Operators in wet gloves open and close the filling necks of a crop sprayer's tank many times a day. Each neck has an external M150 × 3 thread, 20 mm long, below a flat rim of 136 to 146 mm diameter. The lid for it must press a foam gasket, 149 mm outside and 130 mm inside, from 3 mm down to 2 mm. It also holds a snap-in air valve, which needs a 12 mm hole in a 3 mm panel, so that the tank can breathe as it empties. There is no pressure inside, but pesticide, fertiliser and sun act on it. Yearly need: 400, from a maker who can afford only simple moulds.

PP resists the chemicals and moulds cheaply. Sun makes plain PP brittle, so it must be a black grade, UV-stabilised with about 2% of carbon black. An internal thread would need an unscrewing core, too costly for 400 a year, so the mould opens straight and the M150 × 3 thread is turned afterwards. A bore moulded 150 mm wide would leave nothing to cut, as the thread's core is 146.75 mm. So the mould makes it 145 mm at the gasket face and 145.8 mm at the mouth: it draws out, and nearly 0.5 mm a side is left to turn even there. The 4 mm next to the gasket face are then turned out to 150.5 mm, so that the threading tool runs out and the gasket lies flat. The program builds the moulding first and then turns it, with the thread as a plain bore of its nominal 150 mm.

There are two skirts. The inner one, with 3 mm outside the thread's nominal diameter, does the holding and reaches 21 mm below the gasket face, which covers 19 of the 20 mm of the neck's thread; 2 mm of that lie in the run-out, so 17 mm engage. The outer one, 172 mm across, gives the hand a larger and smoother grip. The gap between them keeps the finished walls near 3 mm, as a solid rim would sink and warp; only the inner skirt is 5.1 to 5.9 mm thick until its thread is turned. The gap widens towards its open end so that the core draws out.

Four lugs stand out from the rim for wet gloves. On top, a low ring and four tapered ribs stiffen the flat disc against the gasket's push. The valve's 12 mm hole is in the middle, inside the ring, where the panel is 3 mm thick.

CAD program (FreeCAD, mm):

```python
"""Filler cap."""

import FreeCAD as App
import Part
from FreeCAD import Vector

NECK_D = 150
CAP_D, CAP_H, CAP_WALL, CAP_LUGS, VENT_D = 172, 28, 3, 4, 12
CAP_MOULDED, CAP_RUN_OUT = (145, 145.8), (150.5, 4)  # bore from the mould, at the gasket face and at the mouth; diameter and length of the thread's run-out
Z = Vector(0, 0, 1)


def turned(points):
    """A body of revolution about z through (radius, z)."""
    corners = [Vector(x, 0, z) for x, z in points]
    face = Part.Face(Part.makePolygon(corners + corners[:1]))
    return face.revolve(Vector(0, 0, 0), Z, 360)


def ribs(start, sections, count, start_angle=0):
    """Tapered radial ribs from x = start, through sections of (z, outer end, half thickness)."""
    wires = []
    for z, out, t in sections:
        corners = [Vector(start, -t, z), Vector(out, -t, z), Vector(out, t, z), Vector(start, t, z)]
        wires.append(Part.makePolygon(corners + corners[:1]))
    rib = Part.makeLoft(wires, True, True)
    return [rib.rotated(Vector(0, 0, 0), Z, start_angle + i * 360 / count) for i in range(count)]


def cap_skirt_gap():
    """Between the threaded skirt and the outer one, as (radius, z)."""
    r, low = NECK_D / 2 + CAP_WALL, CAP_WALL + 4 - CAP_H
    return [(r, low), (CAP_D / 2 - CAP_WALL + 0.5, low), (CAP_D / 2 - CAP_WALL, 0), (r + 0.4, 0)]


def cap_body():
    """The cap as it leaves the mould; z = 0 is the face that presses the gasket."""
    r, rim, low, w = NECK_D / 2, CAP_D / 2, CAP_WALL + 4 - CAP_H, CAP_WALL
    cap = turned([(0, low), (rim, low), (rim - 0.5, w), (0, w)])
    cap = cap.makeFillet(2.5, [e for e in cap.Edges if e.CenterOfMass.z > w - 0.01])
    lugs = ribs(rim - 2, [(low, rim + 4, 1.8), (0, rim + 3, 1.4)], CAP_LUGS, 180 / CAP_LUGS)
    ring = turned([(22, w), (22.2, w + 4), (24, w + 4), (24.2, w)])
    top_ribs = ribs(23, [(w, r - 2, 1.1), (w + 4, r - 6, 0.9)], 4)
    cap = cap.multiFuse(lugs + [ring] + top_ribs).removeSplitter()
    cap = cap.cut(turned(cap_skirt_gap()))
    cap = cap.cut(turned([(0, low), (CAP_MOULDED[1] / 2, low), (CAP_MOULDED[0] / 2, 0), (0, 0)]))
    return cap.cut(Part.makeCylinder(VENT_D / 2, w))


def make_filler_cap():
    """The moulding with its thread turned, drawn as a plain bore of the nominal diameter, and the run-out at the gasket face."""
    run_out_d, run_out = CAP_RUN_OUT
    cap = cap_body()
    cap = cap.cut(Part.makeCylinder(NECK_D / 2, CAP_H, Vector(0, 0, -CAP_H)))
    cap = cap.cut(Part.makeCylinder(run_out_d / 2, run_out, Vector(0, 0, -run_out)))
    return cap.removeSplitter()


result = make_filler_cap()
Part.show(result)
```
